- Holds an infrared distance sensor in the skirt of a floor robot, so that it looks straight ahead through a slanted side facet. The facet's outward normal points 64 degrees away from straight ahead and, since the skirt narrows upward, 3 degrees above level.
- One facet on each side, mirrored; 100 pieces a year in all, preferably of one kind.
- Datum: middle of the facet's opening, on its outer face. The opening is 56.8 long x 46.8 high, corner radius 3.9, in a 3 mm ABS wall.
- Sensor: two lenses 20 apart, one above the other; 13.5 deep; body 29.5 x 13; ears 1.5 thick at its back, with holes 37 apart.
- Nothing may stand proud of the facet.
- Free depth from the outer face: 30 mm, from 45 toward the tail to 18 toward the nose; 10 mm elsewhere.
- Mop water and shoe knocks; no other load.

The sensor needs a wall that faces ahead, sunk into a wall that doesn't. That makes a three-cornered notch, 50 mm long, 40 high and 19.7 deep, whose short wall looks forward. Such an undercut would lock a formed skirt on its tool, so it becomes a separate piece. Sintered PA12 gives the shape without a tool, which suits 100 a year.

- Walls are 2 mm thick. The short one has two windows, 12 x 10 mm and 20 apart.
- Two bosses behind it take the sensor's ears with self-tapping screws, and hold the lenses 0.5 mm off the wall.
- A 56 x 46 mm plug fills the opening with 0.4 mm to spare all round, flush with the facet.
- A lip 5 mm wide bears on the skirt's back. It gives the adhesive its area, since a knock from outside is borne by that bond.
- The pod is symmetrical about its mid-height, so turned over it fits the other facet.
- The facet's lean tips the sensor's view up by 1.3 degrees, which is only 18 mm at a distance of 800. It also makes the notch's floor fall inward, where up to 1 mm of water can stand, 2 mm below the panes.

Open windows would let mop water through to the sensor, which isn't sealed and lies only 0.5 mm behind the wall. So each is closed by a clear acrylic pane, 16 x 14 x 1 mm with 2 mm corners, bonded all round from the notch's side. Its seat takes 1 mm of the wall's 2, has 0.2 mm to spare all round, and keeps the pane's edges out of the way of mop and shoe. Each lens has a pane of its own, so that no light leaks across from one to the other, and the sensor is calibrated with the panes on.

The model, in CadQuery:

```python
"""Ranger pod."""

import math
import cadquery as cq

WALL = 3  # the skirt's
TRIM = 2  # sintered nylon trim
GAP = 0.5  # between the sensor's lenses and the wall in front of them
BOND = 0.1  # glue line
FACET_ANGLE = 26
EYE_PITCH = 20
EYE_SIZE = (12, 10)
POD_NOTCH = (50, 40)
POD_PLUG = (56, 46)
POD_LIP = 5
PANE_SEAT, PANE_DEPTH = (16.4, 14.4), 1  # for a clear pane of 16 x 14 x 1 over each window
PLASTIC_PILOT = 2.2
RANGER_HOLES, RANGER_EAR, RANGER_DEPTH = 37, 1.5, 13.5  # GP2Y0A21


def sin(angle):
    return math.sin(math.radians(angle))


def cos(angle):
    return math.cos(math.radians(angle))


AHEAD = (0, 1, 0)
POD_WALL = POD_NOTCH[0] * sin(FACET_ANGLE)  # width of the notch's wall that faces ahead
POD_EYE = cq.Plane(
    origin=(POD_WALL / 2 * sin(FACET_ANGLE) - POD_NOTCH[0] / 2, 0, -POD_WALL / 2 * cos(FACET_ANGLE)),
    xDir=AHEAD,
    normal=(cos(FACET_ANGLE), 0, sin(FACET_ANGLE)),
)
POD_RANGER = cq.Plane(
    origin=POD_EYE.toWorldCoords((0, 0, -TRIM - GAP - RANGER_DEPTH)),
    xDir=AHEAD,
    normal=POD_EYE.zDir,
)


def eye_pockets(size, radius, depth):
    """A rounded pocket behind the notch's wall for each of the ranger's eyes; the size's first number runs up the wall."""
    return (
        cq.Workplane(POD_EYE)
        .rarray(EYE_PITCH, 1, 2, 1)
        .rect(size[1], size[0])
        .extrude(-depth)
        .edges(cq.selectors.ParallelDirSelector(POD_EYE.zDir))
        .fillet(radius)
    )


def make_ranger_pod():
    """About the middle of the opening, on the facet's outer face: x points toward the nose, z outward, and the height runs along y.

    Turned over, it serves the other facet. The notch would lock a formed skirt on its tool, so it is bonded in from behind"""
    length, height = POD_NOTCH
    notch = [
        (-length / 2, 0),
        (POD_WALL * sin(FACET_ANGLE) - length / 2, -POD_WALL * cos(FACET_ANGLE)),
        (length / 2, 0),
    ]

    plug = cq.Workplane("XY").rect(*POD_PLUG).extrude(-WALL - TRIM).edges("|Z").fillet(3.5)
    lip = (
        cq.Workplane("XY", origin=(0, 0, -WALL - BOND))
        .rect(POD_PLUG[0] + 2 * POD_LIP, POD_PLUG[1] + 2 * POD_LIP)
        .extrude(-TRIM)
        .edges("|Z")
        .fillet(3.5 + POD_LIP)
    )
    pod = (
        cq.Workplane("XZ")
        .polyline(notch)
        .close()
        .offset2D(TRIM)
        .extrude(height / 2 + TRIM, both=True)
        .cut(cq.Workplane("XY").box(2 * length, 2 * length, 2 * WALL))
        .union(plug)
        .union(lip)
        .cut(cq.Workplane("XZ").polyline(notch).close().extrude(height / 2, both=True))
        .cut(eye_pockets(EYE_SIZE, 2.5, TRIM + GAP))
    )

    # bosses for the ranger's ears
    ears = cq.Workplane(POD_RANGER).workplane(offset=RANGER_EAR).rarray(RANGER_HOLES, 1, 2, 1)
    pod = pod.union(ears.circle(3.4).extrude(RANGER_DEPTH - RANGER_EAR + GAP + 1))
    pod = pod.cut(ears.circle(PLASTIC_PILOT / 2).extrude(10, both=True))

    # the panes are bonded in from the notch, against mop water
    return pod.cut(eye_pockets(PANE_SEAT, 2, PANE_DEPTH))


result = make_ranger_pod()
```
